- Under the floor of a robot's base lies a flat spiral of sleeved cable, which winds in and out as the robot swings. This part carries the spiral and keeps it off the steel bed plate.
- Datum: the bed plate's top, z = 0, and the swing axis.
- Three bosses on a 262 mm circle, evenly spaced, end at z = 6 with M5 threads that open downward.
- The base's round wall leaves an opening of about 290 mm.
- The greased cable slides on the part; its underside runs at about z = 8. The cable weighs about 1 kg.
- Nothing, screw heads included, may touch the bed plate.
- Made for 1,500 robots a year, one in each.

There are only 6 mm between the bosses and the bed plate, and they must hold both the sheet and the screw heads. An M5 button head is 2.75 mm high. With 2 mm sheet, 1.25 mm stays free below. With 3 mm only 0.25 mm would be left, and an ordinary 5 mm cap head would not fit at all.

The load is a kilogram of cable, so 2 mm of DC01 on three screws is ample. A flat disc is also the best track for the spiral, as it has no ribs or edges to catch the sleeve.

The disc is 280 mm across, about 5 mm clear of the wall all round, so it drops in without fitting. It is laser-cut with three 5.5 mm holes, and powder coated against rust.

CAD program (build123d, mm):

```python
"""Bottom cover. Carries the harness's greased spiral, and keeps it off the bed plate.
Here z = 0 is the cover's underside, which lies 4 mm above the bed plate's top."""

from collections import namedtuple
from math import cos, radians, sin
from build123d import *

def ring(pcd, count, start=0, centre=(0, 0)):
    return polar(pcd, [start + 360 * k / count for k in range(count)], centre)


def polar(pcd, angles, centre=(0, 0)):
    return [(centre[0] + pcd / 2 * cos(radians(a)), centre[1] + pcd / 2 * sin(radians(a))) for a in angles]


Holes = namedtuple("Holes", "name way points top d depth kind frame", defaults=("drill", Pos()))  # kind: drill, pointed, flat, ream, tap, tap through
CLEAR = {3: 3.4, 4: 4.5, 5: 5.5, 6: 6.6, 8: 9, 10: 11, 16: 18}
CENTRE = (0, 0)
COVER_T = 2
BOTTOM_TAPS = Holes("bottom cover", "-Z", ring(262, 3), 6, 5, 11, "tap")
CUT = Mode.SUBTRACT


def disc(d, centre=CENTRE):
    return Pos(*centre) * Face(Wire.make_circle(d / 2))


def plate(shape, thickness, *holes):
    """A flat piece with groups of holes (diameter, points)."""
    with BuildPart() as piece:
        with BuildSketch():
            add(shape)
            for d, points in holes:
                with Locations(*points):
                    Circle(d / 2, mode=CUT)
        extrude(amount=thickness)
    return piece.part


result = plate(disc(280), COVER_T, (CLEAR[5], BOTTOM_TAPS.points))
```
